- Closes one end of a robot's body and carries a wheel's drive.
- Datum: axle centre on the plate's inner face; x rearward, y up, z outward.
- Bush for the axle: 7 across, flange underside at z = 2.85. It takes 12 N from the wheel.
- Wheel gear: tip radius 17, z = 4 to 7.5. Pinion: tip radius 8, at y = -24.
- Gearmotor: 12 × 10 face at z = 0, y = -24, boss 4, M1.6 holes 9 apart.
- Gear cover: seats at z = 10.3, three 2.2 screws at radius 21 (90°, 210°, 330°).
- Cradle: 5 mm posts at (-21.3, 24.3) and (26.1, -13.6), screwed from outside.
- Treat-box gear: sleeve 9.7 across at (5, 8.5), ending at z = -1.3, needs a bearing. Its face is at z = -3.8, its tip radius 26.
- Treat-box motor's pinion: tip radius 8 at (-20.3, -12.7), ending at z = -3.8. It must be kept on its shaft.
- Shells: bore radius 42, flanges of inner radius 36, coned from z = 2 there to z = 1.2 at the bore, four 2.2 screws at radius 38.8, 40° above and 30° below level.
- Ballast: seats at z = 4.1, two 2.9 screws at (±15.8, -28).
- Hair and crumbs about; 20,000 a year.

Two gear centres, a bush and a second bearing have to agree, so one moulding holds them all. PC-ABS is tough enough for the wheel's knocks. All features lie along z, which allows a mould with a straight pull.

The plate is 2 mm thick and 41.7 mm in radius, 0.3 mm inside the shells. A gearbox with 1.6 mm walls stands outward round gear and pinion and keeps hair out; its rim seats the cover.

The bush is pressed into a 6.94 mm bore. The motor sits in a 2 mm deep frame on the inner face, and the seats of its screws are sunk 0.5 mm.

A ring reaches inward round the treat-box gear's sleeve with 0.06 mm of clearance all round and ends 0.4 mm from the gear's face. Shallow rings locate the cradle's posts, so its screws only clamp. Bosses give the shell screws and the larger ballast screws their thread length. A flat at the rim leaves room for the gate's stub.

The ballast doesn't clear the gearbox yet: its notch is 11 mm in radius round the pinion's centre, and the upper corners, rounded to 1.5 mm, overlap the sloping walls by 0.05 mm. Its designer is asked to make the notch 11.5 mm in radius before the ballast is made, with the same rounding, which leaves 0.4 mm.

The model, in CadQuery:

```python
"""Right end plate."""

import math
import cadquery as cq

RIM_X = 53
COLLAR_BORE = 42
COLLAR_X = 57
FLANGE_R = 36
FLANGE_CONE = 0.8
SHELL_SCREW_R, SHELL_SCREW_ANGLES = 38.8, (40, -30)
BOX_Y, BOX_Z, BOX_TILT = 5, 8.5, 40  # the cradle opens upward and to the rear
EAR_X = 41
CRADLE_POSTS = [(-29, -10), (30.5, 2)]  # across and out of the cradle's opening
MODULE = 0.5
PINION_TEETH = 30
WHEEL_TEETH = 66
BOX_TEETH = 102
WHEEL_CENTRES = MODULE * (PINION_TEETH + WHEEL_TEETH) / 2
BOX_CENTRES = MODULE * (PINION_TEETH + BOX_TEETH) / 2
MOTOR_W = 12
MOTOR_H = 10
MOTOR_HOLES = 9
MOTOR_BOSS = 4
MOTOR_SEAT_D = 3.6
MOTOR_SEAT_DEPTH = 0.5
PLATE_X, PLATE_T, PLATE_R, PLATE_FLAT = RIM_X, 2, 41.7, 41.2  # the flat keeps the gate's stub clear of the shells
GEARBOX_H = 10.3
GEARBOX_WALL = 1.6
LID_SCREW_R, LID_SCREW_ANGLES = 21, (90, 210, 330)
BUSH_D = 7
BUSH_BOSS = 0.85
PINION_START = 3.8
PINION_W = 4.4
PINION_FLOAT = 0.4
GEAR_W = 3.5
BOX_GEAR_X = 45.7
SLEEVE_D = 9.7
BALLAST_X = COLLAR_X + 0.1
BALLAST_SCREWS = [(-15.8, -28), (15.8, -28)]
SCREW_PILOT, SCREW_CLEAR, BOSS_D = 1.7, 2.5, 5  # for 2.2 thread-forming screws
BIG_PILOT = 2.25
BIG_BOSS_D = 6
FAR = 200
COS, SIN = math.cos(math.radians(BOX_TILT)), math.sin(math.radians(BOX_TILT))


def polar(r, angle):
    return r * math.cos(math.radians(angle)), r * math.sin(math.radians(angle))


def from_cradle(across_it, out):
    """(x, y) of a place that is given across and out of the cradle's opening."""
    return BOX_Y + across_it * SIN + out * COS, BOX_Z - across_it * COS + out * SIN


def at_z(z):
    return cq.Workplane("XY", origin=(0, 0, z))


def turned(profile):
    """A solid of revolution from (radius, height) corners."""
    return cq.Workplane("XZ").polyline(profile).close().revolve(360, (0, 0, 0), (0, 1, 0))


def pilot(x, y, d, mouth, end):
    """A drafted hole along z for a thread-forming screw."""
    depth = abs(end - mouth)
    return cq.Solid.makeCone(d / 2 + 0.02, d / 2 + 0.02 - 0.01 * depth, depth, cq.Vector(x, y, mouth), cq.Vector(0, 0, end - mouth))


def shell_screws(side):
    """(x, y) of the screws that hold the front (-1) or rear (1) shell to an end plate."""
    return [(side * y, z) for y, z in (polar(SHELL_SCREW_R, a) for a in SHELL_SCREW_ANGLES)]


def gearbox_outline(z, more):
    """The room round a wheel gear and its pinion."""
    big, small = MODULE * WHEEL_TEETH / 2 + 1.4 + more, MODULE * PINION_TEETH / 2 + 1.4 + more
    lean = math.degrees(math.asin((big - small) / WHEEL_CENTRES))
    (ax, ay), (bx, by) = polar(big, -lean), polar(small, -lean)
    return (
        at_z(z)
        .moveTo(ax, ay)
        .threePointArc((0, big), (-ax, ay))
        .lineTo(-bx, by - WHEEL_CENTRES)
        .threePointArc((0, -WHEEL_CENTRES - small), (bx, by - WHEEL_CENTRES))
        .close()
        .val()
    )


def gearbox_block(more, taper):
    top = more - (GEARBOX_H - PLATE_T) * math.tan(math.radians(taper))
    return cq.Workplane(obj=cq.Solid.makeLoft([gearbox_outline(PLATE_T, more), gearbox_outline(GEARBOX_H, top)], True))


LID_SCREWS = [polar(LID_SCREW_R, a) for a in LID_SCREW_ANGLES]
POSTS = [from_cradle(*p) for p in CRADLE_POSTS]
MOTOR_SCREWS = [(s * MOTOR_HOLES / 2, -WHEEL_CENTRES) for s in (1, -1)]

shell_places = shell_screws(1) + shell_screws(-1)
gearbox = gearbox_block(GEARBOX_WALL, 0.7).cut(gearbox_block(-0.1, -0.7))

plate = (
    turned([(0, 0), (PLATE_R, 0), (PLATE_R, PLATE_T - FLANGE_CONE * (PLATE_R - FLANGE_R) / (COLLAR_BORE - FLANGE_R)), (FLANGE_R, PLATE_T), (0, PLATE_T)])
    .cut(cq.Workplane("XY", origin=(0, PLATE_FLAT, 0)).box(2 * FAR, FAR, 2 * FAR, centered=(True, False, True)))
    .union(gearbox)
)
for places, d, z, height in (
    (LID_SCREWS, BOSS_D, PLATE_T, GEARBOX_H - PLATE_T),
    (BALLAST_SCREWS, BIG_BOSS_D, 0, -5),
    (BALLAST_SCREWS, BIG_BOSS_D, PLATE_T, BALLAST_X - PLATE_X - PLATE_T),
    (shell_places, BOSS_D, 0, -4),
    ([(0, 0)], BUSH_D + 3.6, PLATE_T, BUSH_BOSS),
    ([(0, 0)], BUSH_D + 3.6, 0, -1),
    (POSTS, BOSS_D + 2.6, 0, -1.2),
):
    plate = plate.union(at_z(z).pushPoints(places).circle(d / 2).extrude(height, taper=1))

# the cradle's posts are located in these rings
plate = plate.cut(at_z(0).pushPoints(POSTS).circle(BOSS_D / 2 + 0.05).extrude(-2))

# the motor's pocket
pocket = (
    cq.Sketch()
    .rect(MOTOR_W + 2.8, MOTOR_H + 2.8)
    .vertices()
    .fillet(1.3)
    .reset()
    .rect(MOTOR_W + 0.2, MOTOR_H + 0.2, mode="s")
)
plate = plate.union(cq.Workplane("XY", origin=(0, -WHEEL_CENTRES, 0)).placeSketch(pocket).extrude(-2))

# a post keeps the box motor's pinion on its shaft
plate = plate.union(
    at_z(0)
    .pushPoints([from_cradle(0, -BOX_CENTRES - 6)])
    .circle(1.3)
    .extrude(EAR_X + PINION_START + PINION_W + PINION_FLOAT - PLATE_X, taper=1)
)

r, top = SLEEVE_D / 2 + 0.06, BOX_GEAR_X + GEAR_W + 0.4 - PLATE_X  # the box gear's outer bearing
plate = plate.union(turned([(r, 0), (r, top + 0.3), (r + 0.3, top), (r + 1.3, top), (r + 1.36, 0)]).translate((BOX_Y, BOX_Z, 0)))

for places, d in (
    (POSTS, SCREW_CLEAR),
    ([(0, 0)], BUSH_D - 0.06),
    ([(0, -WHEEL_CENTRES)], MOTOR_BOSS + 0.05),
    (MOTOR_SCREWS, 1.8),
):
    plate = plate.cut(at_z(0).pushPoints(places).circle(d / 2).extrude(GEARBOX_H + 1, both=True))

# the seats of the motor's screws
plate = plate.cut(at_z(PLATE_T).pushPoints(MOTOR_SCREWS).circle(MOTOR_SEAT_D / 2).extrude(-MOTOR_SEAT_DEPTH))

for places, d, mouth, end in (
    (LID_SCREWS, SCREW_PILOT, GEARBOX_H, 0),
    (shell_places, SCREW_PILOT, PLATE_T, -4),
    (BALLAST_SCREWS, BIG_PILOT, BALLAST_X - PLATE_X, -5),
):
    for x, y in places:
        plate = plate.cut(cq.Workplane(obj=pilot(x, y, d, mouth, end)))

seat = PLATE_T + BUSH_BOSS
plate = plate.cut(turned([(0, seat), (BUSH_D / 2 + 0.3, seat), (BUSH_D / 2 - 0.1, seat - 0.4), (0, seat - 0.4)]))

result = plate
```
